Above the cutting rollers of a pasta machine we need a guard that covers the rear roller and the frame tube behind it, and leads the dough sheet forward into the cut. Coordinates are (y, z), with y to the rear and z up from the worktop.

The rear roller is 18 mm in diameter, with its axis at (−53.5, 118.5), and it turns. The sheet enters between it and the next roller at y = −61.8, so the guard must stop behind y = −57. The tube is 8 mm in diameter, at (−40.9, 126.9), and fixed. Both run across the full width between two steel end plates, 1.2 mm thick, with inner faces 142 mm apart. The plates may be pierced. The second one is fitted last, lengthwise.

Loads are a hand's touch and the sheet's weight. It touches dough and is brushed dry. Yearly need: 50,000.

A folded strip does all of this, so I take 0.8 mm DC01 steel from a progressive die, with food-contact paint.

The front flat is 6 mm long and slopes down toward the cut at 24°. Its edge stops at y = −55, about 1.5 mm off the roller, so the sheet slides over it and the roller stays free. The middle flat, 11.8 mm, passes 0.4 mm above the tube. The rear flat, 6 mm long, turns down behind the tube, which hides it and makes the strip stiff across its 141.6 mm length.

Two tabs at each end, 4 mm wide and 2.4 mm long, enter slots in the end plates. They sit on two flats at different angles, so the guard can't rotate, and the second plate traps it without screws. The tabs' corners are chamfered by 0.8 mm, because that plate has to find all of them at once.

The model, in CadQuery:

```python
"""Rear guard. The origin is the middle of its front edge, which stands at y = -55, z = 129.3 in the machine."""

from math import cos, radians, sin
import cadquery as cq

INSIDE = 71
STRIP_L, TAB_L, TAB_LEAD = 2 * INSIDE - 0.4, 2.4, 0.8

# folded down round its spacer tube
T, R, HEADING = 0.8, 1, 24
FLATS, BENDS = (6, 11.8, 6), (-25, -89)
TABS = ((1, 5, 4), (0, 2.5, 4))  # flat, distance along it, width


def polar(r, angle):
    return cq.Vector(0, r * cos(radians(angle)), r * sin(radians(angle)))


def flats():
    """A plane at the start of each flat of a strip: x along the strip's length, y along the flat."""
    at, heading, planes = cq.Vector(0, 0, 0), HEADING, []
    for flat, bend in zip(FLATS, (*BENDS, 0)):
        planes.append(cq.Plane(origin=at, xDir=(1, 0, 0), normal=polar(1, heading + 90)))
        chord = 2 * (R + T / 2) * sin(radians(abs(bend) / 2))
        at = at + polar(flat, heading) + polar(chord, heading + bend / 2)
        heading += bend
    return planes


def side(offset):
    """The (y, z) ends of each flat, offset from the middle of the sheet."""
    points = []
    for plane, flat in zip(flats(), FLATS):
        for along in (0, flat):
            p = plane.toWorldCoords((0, along, offset))
            points.append((p.y, p.z))
    return points


outer = side(T / 2)
inner = side(-T / 2)

result = (
    cq.Workplane("YZ")
    .moveTo(*outer[0])
    .lineTo(*outer[1])
    .tangentArcPoint(outer[2], relative=False)
    .lineTo(*outer[3])
    .tangentArcPoint(outer[4], relative=False)
    .lineTo(*outer[5])
    .lineTo(*inner[5])
    .lineTo(*inner[4])
    .tangentArcPoint(inner[3], relative=False)
    .lineTo(*inner[2])
    .tangentArcPoint(inner[1], relative=False)
    .lineTo(*inner[0])
    .close()
    .extrude(STRIP_L / 2, both=True)
)

for index, along, width in TABS:
    tab = cq.Sketch().rect(STRIP_L + 2 * TAB_L, width).vertices().chamfer(TAB_LEAD).reset()
    result = result.union(
        cq.Workplane(flats()[index]).center(0, along).placeSketch(tab).extrude(T / 2, both=True)
    )
```
